The bolt that holds a skateboard truck together is also its steering adjuster. Distances are down the axis from the face under its head.

It passes two washers with 10 mm holes and two rubber bushings with 9.6 mm bores. A fixed steel nut follows: plain 9.65 mm bore from 30.3 to 39, 3/8-24 thread from 39 to 46, nylon friction ring to 48.5. The rider must be able to tighten it by 3 mm, and the deck crosses the axis at 55.4, 19° from square.

Above the head, the surface that slides on rails crosses the axis 9.4 mm up, also 19° from square; stay 3 mm below it. A common hexagon key turns the bolt.

A kerb hit pushes it sideways with 1,330 N at 12.5 mm. Pull is 2,000 N. Keep it light; damp use; 100,000 a year.

Side load matters more than pull here. The lever from 12.5 mm to the sleeve's bearing at 30.6 is 18.1, so a kerb bends the shank with 24.1 N·m. A 9.525 mm shank with a 4.5 bore has a modulus of 80.6 mm³ and sees 300 MPa. The bore removes 22% of the shank's weight for 5% of its bending strength.

Boron steel 23MnB4 is cold headed with its socket, thread rolled, drilled, toughened and zinc plated. Fatigue at the thread's end is to be tested.

The pin is 50 mm long, so it passes right through the nylon. The last 14 mm is for the thread, drawn plain, and starts 3 mm short of the nut's thread, which gives the rider's 3 mm. The tip then stays 1 mm off the deck.

The head is 15.2 across and only 3.8 tall, coned to 8.4 to stay under the rail. Its 5.6 mm socket is 2.6 deep and ends inside the head, clear of the shank.

The part in OpenSCAD (millimetres):

```openscad
/* Kingpin. */

$fn = 96;

TIP_CHAMFER = 0.8;
HEAD_D = 15.2;
HEAD_RIM = 1.3;
HEAD_TOP_D = 8.4;
HEAD_H = 3.8;
HEAD_R = 0.4;
KING_D = 9.525;
KING_L = 50;
KING_BORE = 4.5;
KEY_AF = 5.6;
KEY_DEPTH = 2.6; // its floor lies inside the head
eps = 0.01;

module head_section() {
    polygon([
        [-HEAD_D / 2, 0],
        [HEAD_D / 2, 0],
        [HEAD_D / 2, HEAD_RIM],
        [HEAD_TOP_D / 2, HEAD_H],
        [-HEAD_TOP_D / 2, HEAD_H],
        [-HEAD_D / 2, HEAD_RIM]
    ]);
}

module shank_section() {
    polygon([
        [-KING_D / 2 + TIP_CHAMFER, -KING_L],
        [KING_D / 2 - TIP_CHAMFER, -KING_L],
        [KING_D / 2, TIP_CHAMFER - KING_L],
        [KING_D / 2, HEAD_RIM],
        [-KING_D / 2, HEAD_RIM],
        [-KING_D / 2, TIP_CHAMFER - KING_L]
    ]);
}

// Half the pin's section, with the head's corners rounded; the head bears at z = 0.
module profile() {
    intersection() {
        offset(r = -HEAD_R) offset(delta = HEAD_R) {
            offset(r = HEAD_R) offset(delta = -HEAD_R) head_section();
            shank_section();
        }
        translate([0, -KING_L - 1])
            square([HEAD_D, KING_L + HEAD_H + 2]);
    }
}

module pin() {
    rotate_extrude() profile();
}

module key() {
    translate([0, 0, HEAD_H - KEY_DEPTH])
        cylinder(d = KEY_AF / cos(30), h = KEY_DEPTH + eps, $fn = 6);
}

module bore() {
    translate([0, 0, -KING_L - 1])
        cylinder(d = KING_BORE, h = KING_L + HEAD_H + 2);
}

difference() {
    pin();
    key();
    bore();
}
```
